- One side of the landing gear of a 133 g camera drone; two are used, 400,000 a year.
- Datum: the floor under the drone's middle; x to the side, y to the rear, z up.
- Sockets under two arms: oblong recesses 18.3 × 6.1 mm and 1.5 mm deep, mouths at z = 73.5. They are centred at (37.5, ±37.5) and lie along the arms, at ±45°.
- Each recess has a hole at (39.2, ±39.2), 3.7 mm wide with crush ribs 3.4 mm across, 6.5 mm deep.
- Camera between the two sides: 18 mm to either side of the middle. Its lens is at y = −25, z = 35.5 and looks along −y; the camera tilts down by up to 45° about a cross axis at y = 2.5, z = 35.5. Keep out of its view to 50° off the lens's axis at every tilt.
- Landing while drifting: 3 N sideways at floor level.
- Must be replaceable at home after a crash.

Two sockets and a clear camera view suggest a single hoop: two legs joined by a rail near the floor. The rail runs 48.5 mm from the drone's middle, and the legs splay forward and back to about 117 mm overall. The front leg then stands about 55° off the lens's axis when the camera is level, and about 51° at the worst tilt, near 30° down: just out of view.

A sideways 3 N puts 1.5 N on each leg. The weakest section is the 3.6 mm peg in each socket. If it took all the bending, 1.5 × 75 = 113 N·mm over 4.6 mm³ would give 25 MPa. PP yields near 30 MPa, and bends instead of snapping.

Each foot fills its recess, so the long oblong takes the twist and some of the bending.

The piece is injection moulded and pulled sideways. The parting follows the edges of legs, feet and pegs, and the feet are thickest along that line so that they release. The gate sits under the rail's end.

The part in build123d (millimetres):

```python
"""Skid. Its origin is on the floor under the middle of its rail, 48.5 mm to the side of the drone's middle."""

import math
from build123d import *

DRAFT = 0.6
ARM_ANGLES = {"front left": -45, "front right": -135, "rear right": 135, "rear left": 45}
PEG_L = 6
SOCKET_Z = 73.5
SOCKET_R = 53
FOOT_L, FOOT_W, FOOT_DEPTH, FOOT_RIDGE = 18, 5.8, 1.5, 14
SKID_PEG_R, SKID_PEG_D = 55.5, 3.6
TRACK = 48.5  # middle to rail
LEG_TAPER = 0.7  # where a leg is wide, it thins from its round outer edge to the inner one
SKID = [(39.1, 39.1, 74.2, 4.4, 2.2, 0.85, 0), (43, 45, 60, 4.2, 2.1, 0.83, 0), (46, 50.5, 48, 3.6, 2.1, 0.72, 0), (TRACK, 55, 36, 3.0, 2, 0.35, 0),
        (TRACK, 56, 26, 2.7, 2, 0, 0), (TRACK, 56, 17, 2.5, 2, 0, 0), (TRACK, 55.5, 9, 2.3, 2, 0, 10), (TRACK, 53.5, 2.1, 2.3, 2, 0, 45),
        (TRACK, 46, 2, 2.2, 2, 0, 85), (TRACK, 37, 3.2, 2.1, 2, 0, 92), (TRACK, 20, 3.2, 2, 2, 0, 90), (TRACK, 0, 3.2, 2, 2, 0, 90)]
ALONG_X = Location(Plane.YZ)  # local x, y, z lie along y, z, x


def lean(height, draft=DRAFT):
    return abs(height) * math.tan(math.radians(draft))


def post(d, root, tip, at=(0, 0), draft=DRAFT, mode=Mode.ADD):
    """A boss, pin or cored hole along z, d across at its tip and wider toward its root."""
    plane = Plane((*at, root), x_dir=(0.6, 0.8, 0), z_dir=(0, 0, tip - root))
    high = abs(tip - root)
    add(Solid.make_cone(d / 2 + lean(high, draft), d / 2, high, plane) if draft else Solid.make_cylinder(d / 2, high, plane), mode=mode)


def block(x0, x1, y0, y1, root, tip, draft=DRAFT, corner=0, mode=Mode.ADD):
    """A rib, pad or pocket along z, of these sizes at its tip and wider toward its root."""
    grow = lean(tip - root, draft)
    plane = Plane(((x0 + x1) / 2, (y0 + y1) / 2, root), x_dir=(1, 0, 0), z_dir=(0, 0, tip - root))
    base = Face.make_rect(abs(x1 - x0) + 2 * grow, abs(y1 - y0) + 2 * grow, plane)
    if corner:
        base = base.fillet_2d(corner + grow, base.vertices())
    add(Solid.extrude_taper(base, (0, 0, tip - root), draft) if draft else Solid.extrude(base, (0, 0, tip - root)), mode=mode)


def oblong(x, y, length, width, root, tip, draft=DRAFT, mode=Mode.ADD):
    """A block with round ends."""
    block(x - length / 2, x + length / 2, y - width / 2, y + width / 2, root, tip, draft, min(length, width) / 2 - 0.15, mode)


def blend(rows, u):
    """The smooth curve that control rows guide: u is 0 beside the second row, 1 beside the third."""
    i = min(max(int(u), 0), len(rows) - 4)
    s = u - i
    weights = ((1 - s) ** 3, 3 * s**3 - 6 * s * s + 4, -3 * s**3 + 3 * s * s + 3 * s + 1, s**3)
    return [sum(w * v for w, v in zip(weights, column)) / 6 for column in zip(*rows[i : i + 4])]


def oval(centre, first, second, full=2, taper=0):
    """Points round a section with these half axes. Fuller than 2, it nears a rectangle; with a taper, it thins toward the second axis's negative end."""
    points = []
    for k in range(25):
        cos, sin = math.cos(k % 24 * math.pi / 12), math.sin(k % 24 * math.pi / 12)
        reach = (abs(cos) ** full + abs(sin) ** full) ** (-1 / full)
        points.append(centre + first * (reach * cos * (1 - taper * (1 - sin) / 2)) + second * (reach * sin))
    return points


def rod(ovals):
    """A smooth solid through these sections."""
    side = Face.make_surface_from_array_of_points(ovals, tol=0.01, min_deg=3)
    return Solid(Shell([side, *(Face(Wire([edge])) for edge in side.edges().sort_by(SortBy.LENGTH)[:2])])).fix()


def skid_sections():
    """Centre, half thickness and half width of each section, from the rear foot round to the front one."""
    half = [tuple(2 * a - b for a, b in zip(*SKID[:2])), *SKID]
    rows = half + [(x, -y, z, wide, thick, skew, 180 - turn) for x, y, z, wide, thick, skew, turn in half[-2::-1]]
    sections = []
    for k in range(3 * (len(rows) - 3) + 1):
        x, y, z, wide, thick, skew, turn = blend(rows, k / 3)
        out = Vector(skew, math.cos(math.radians(turn)), -math.sin(math.radians(turn)))
        sections.append((Vector(x - TRACK, y, z), Vector(thick, 0, 0), out * wide))
    return sections


def skid_foot():
    """Stands in a socket under an arm. It is thickest along the mould's parting."""
    bottom, top, drop = SOCKET_Z - 0.2, SOCKET_Z + FOOT_DEPTH, lean(FOOT_W, 1)
    with BuildPart() as foot:
        oblong(SOCKET_R, 0, FOOT_L, FOOT_W, bottom - 1, top + 1, 0)
        with BuildSketch(Plane(Location((SOCKET_R, 0), FOOT_RIDGE) * ALONG_X).offset(-FOOT_L)):
            Polygon((0, bottom), (FOOT_W, bottom + drop), (FOOT_W, top - drop), (0, top), (-FOOT_W, top - drop), (-FOOT_W, bottom + drop), align=None)
        extrude(amount=2 * FOOT_L, mode=Mode.INTERSECT)
        post(SKID_PEG_D, top - 0.3, top + PEG_L - 0.4, (SKID_PEG_R, 0), 0)
        post(SKID_PEG_D - 0.8, top + PEG_L - 0.4, top + PEG_L, (SKID_PEG_R, 0), 45)
    return foot.part


with BuildPart() as skid:
    with Locations(Location((-TRACK, 0), ARM_ANGLES["rear left"])):
        add(skid_foot())
    mirror(about=Plane.XZ)
    add(rod([oval(centre, thick, wide, taper=LEG_TAPER * (1 - thick.length / wide.length)) for centre, thick, wide in skid_sections()]))

result = skid.part
```
